Backbone of one track on a cleaning robot, flat against the box's side wall. One design must serve both sides, turned half round. Coordinates are (forward, up) in mm from the glass under the robot's middle.
- Gearbox: 40 mm pilot at (225, 138), four M5 on a 52 mm circle.
- Idler axle: 10 mm end at height 138, sliding from -229 to -197.
- Wheel axles: M5 at (±226, 47.5). Rocker pivot: M8 at (0, 52).
- Spacers: M6 at (±125, 104), (105, 157), (±165, 37.5). Tensioner: M5 at (-125, 126) and (-125, 154).
- Two aluminium tubes, 80 × 100, stand out from it at (±319, 132); leads pass into them.
- M5 screws from inside the box: (±319, 102 and 162); one side (-157 and -11, 72 and 173), (-126 and 50, 173), the other side mirrored.
- Loads: 270 N weight, 480 N belt pull.
- Room: ±365 long, 15 to 183 high; a hose coupling is clipped to the left wall just above.
- 300 a year, outdoors, wet.

Everything on this track takes its position from one face, so I make it one flat plate. It is 4.76 mm 6061-T6, which can be welded to the tubes, and the laser cuts all its holes in one setting.

It is 718 mm long, flush with the tubes' far sides. The lower edge runs at 27 mm between the wheels, to hold their axles, and steps up to 77 mm under the tubes. That leaves a 5 mm ledge for the weld.

The gearbox hole is 40.3 mm, so the pilot locates the motor. The idler gets a slot 10.2 mm wide with 32 mm of travel. The screws from inside the box need threads that the plate is too thin to give well, so their holes are 7 mm, for M5 rivet nuts. They are cut in mirrored pairs, and the same plate fits either side. Windows between the fixings take out weight, and those behind the tubes pass the leads.

The part in FreeCAD (millimetres):

```python
"""Inner plate. Drawn with forward as x and up as y."""

import math
import FreeCAD as App
import Part
from FreeCAD import Vector

THIN = 1.52
PLATE = 4.76
EDGE_BREAK = 0.3  # on the cut edges of pieces that are too large for the tumbler
CLEAR = {3: 3.4, 4: 4.5, 5: 5.5, 6: 6.6, 8: 9, 10: 11}
RIVET_NUT = {4: (6, 10), 5: (7, 14)}  # hole, length
GRIP_Y = -38
BAIL_HALF = 88
BAIL_FEET = [GRIP_Y + s * BAIL_HALF for s in (-1, 1)]
STRAP_SCREW_Z = 173
PLATE_LOW = 27
RIGGER_Y = 319
RIGGER_Z = 132
RIGGER = (80, 100)
FRAME_SCREWS = [(s * RIGGER_Y, RIGGER_Z + k * 30) for s in (-1, 1) for k in (-1, 1)]
BELT_BACK = 5
TOOTH_H = 2.5
DRIVE_Y, IDLER_Y, AXLE_Z, TAKE_UP, SET_BACK = 225, -225, 138, (-4, 13), 28  # take-up, and how far the idler goes back to change a belt
WHEEL_D = 80
WHEEL_Y = 226
WHEEL_Z = WHEEL_D / 2 + TOOTH_H + BELT_BACK
WHEEL_AXLES = [(s * WHEEL_Y, WHEEL_Z) for s in (-1, 1)]
ROCKER_Z = 52
SPACERS = [(-125, 104), (125, 104), (105, 157)]
LOW_SPACERS = [(s * 165, 37.5) for s in (-1, 1)]
TENSION_Y = -125
TENSION_Z = 140
TENSION_PITCH = 28
GEARBOX_PILOT = 40
GEARBOX_PCD = 52
TOWER_Y = -84
STAND_W = 116
BULKHEAD_OUT, BULKHEAD_SCREW, BULKHEAD_SCREW_Z = STAND_W / 2 + THIN, 13.5, (72, STRAP_SCREW_Z)
BULKHEAD_SCREWS = [(TOWER_Y + s * (BULKHEAD_OUT + BULKHEAD_SCREW), z) for s in (-1, 1) for z in BULKHEAD_SCREW_Z]


def circle_of(pcd, count=4, start=45):
    return [(pcd / 2 * math.cos(a), pcd / 2 * math.sin(a)) for a in (math.radians(start + k * 360 / count) for k in range(count))]


def outline(*points):
    """A polygon; a point's third number rounds that corner."""
    corners = []
    for i, (x, y, r) in enumerate(points):
        p = Vector(x, y, 0)
        before, after = points[i - 1], points[(i + 1) % len(points)]
        u = (Vector(before[0], before[1], 0) - p).normalize()
        v = (Vector(after[0], after[1], 0) - p).normalize()
        angle = u.getAngle(v) / 2
        setback = r / math.tan(angle)
        middle = p + (u + v).normalize() * (r / math.sin(angle) - r)
        corners.append((p + u * setback, middle, p + v * setback))
    edges = []
    for i, (first, middle, last) in enumerate(corners):
        edges.append(Part.Arc(first, middle, last).toShape())
        edges.append(Part.LineSegment(last, corners[(i + 1) % len(corners)][0]).toShape())
    return Part.Face(Part.Wire(edges))


def window(y, z, length, height, r=12):
    u, v = length / 2, height / 2
    return outline((y - u, z - v, r), (y + u, z - v, r), (y + u, z + v, r), (y - u, z + v, r))


def slot(y1, y2, z, d):
    r = d / 2
    return Part.Face(Part.Wire([
        Part.LineSegment(Vector(y1, z - r, 0), Vector(y2, z - r, 0)).toShape(),
        Part.Arc(Vector(y2, z - r, 0), Vector(y2 + r, z, 0), Vector(y2, z + r, 0)).toShape(),
        Part.LineSegment(Vector(y2, z + r, 0), Vector(y1, z + r, 0)).toShape(),
        Part.Arc(Vector(y1, z + r, 0), Vector(y1 - r, z, 0), Vector(y1, z - r, 0)).toShape(),
    ]))


def holes(d, points):
    """Round holes through the plate."""
    return [Part.makeCylinder(d / 2, PLATE, Vector(x, y, 0)) for x, y in points]


TENSION_SCREWS = [(TENSION_Y, TENSION_Z + s * TENSION_PITCH / 2) for s in (-1, 1)]
MOTOR_SCREWS = [(DRIVE_Y + u, AXLE_Z + v) for u, v in circle_of(GEARBOX_PCD)]
deburred = True

end, low, top = RIGGER_Y + RIGGER[0] / 2, RIGGER_Z - RIGGER[1] / 2, RIGGER_Z + RIGGER[1] / 2
half = [(WHEEL_Y + 2, PLATE_LOW, 10), (275, low - 5, 20), (end, low - 5, 3), (end, top, 3)]
plate = outline(*half, *[(-x, y, r) for x, y, r in half[::-1]]).extrude(Vector(0, 0, PLATE))
if deburred:
    rims = [e for e in plate.Edges if abs(e.CenterOfMass.z - PLATE / 2) > PLATE / 4]
    plate = plate.makeChamfer(EDGE_BREAK, rims)

# windows for lightness
openings = [window(*size) for size in ((-10, 122.5, 200, 83), (-162, 122.5, 36, 83), (165, 122.5, 44, 83))]
openings += [window(s * y, *size) for s in (-1, 1) for y, *size in ((232, 93, 64, 32), (RIGGER_Y, RIGGER_Z, 56, 40))]
openings.append(slot(IDLER_Y + TAKE_UP[0], IDLER_Y + SET_BACK, AXLE_Z, 10.2))

cuts = [face.extrude(Vector(0, 0, PLATE)) for face in openings]
cuts += holes(GEARBOX_PILOT + 0.3, [(DRIVE_Y, AXLE_Z)])
cuts += holes(CLEAR[5], MOTOR_SCREWS + TENSION_SCREWS + WHEEL_AXLES)
cuts += holes(CLEAR[6], SPACERS + LOW_SPACERS)
cuts += holes(CLEAR[8], [(0, ROCKER_Z)])
cuts += holes(RIVET_NUT[5][0], FRAME_SCREWS + [(s * y, z) for s in (-1, 1) for y, z in BULKHEAD_SCREWS + [(y, STRAP_SCREW_Z) for y in BAIL_FEET]])

result = plate.cut(cuts)
Part.show(result)
```
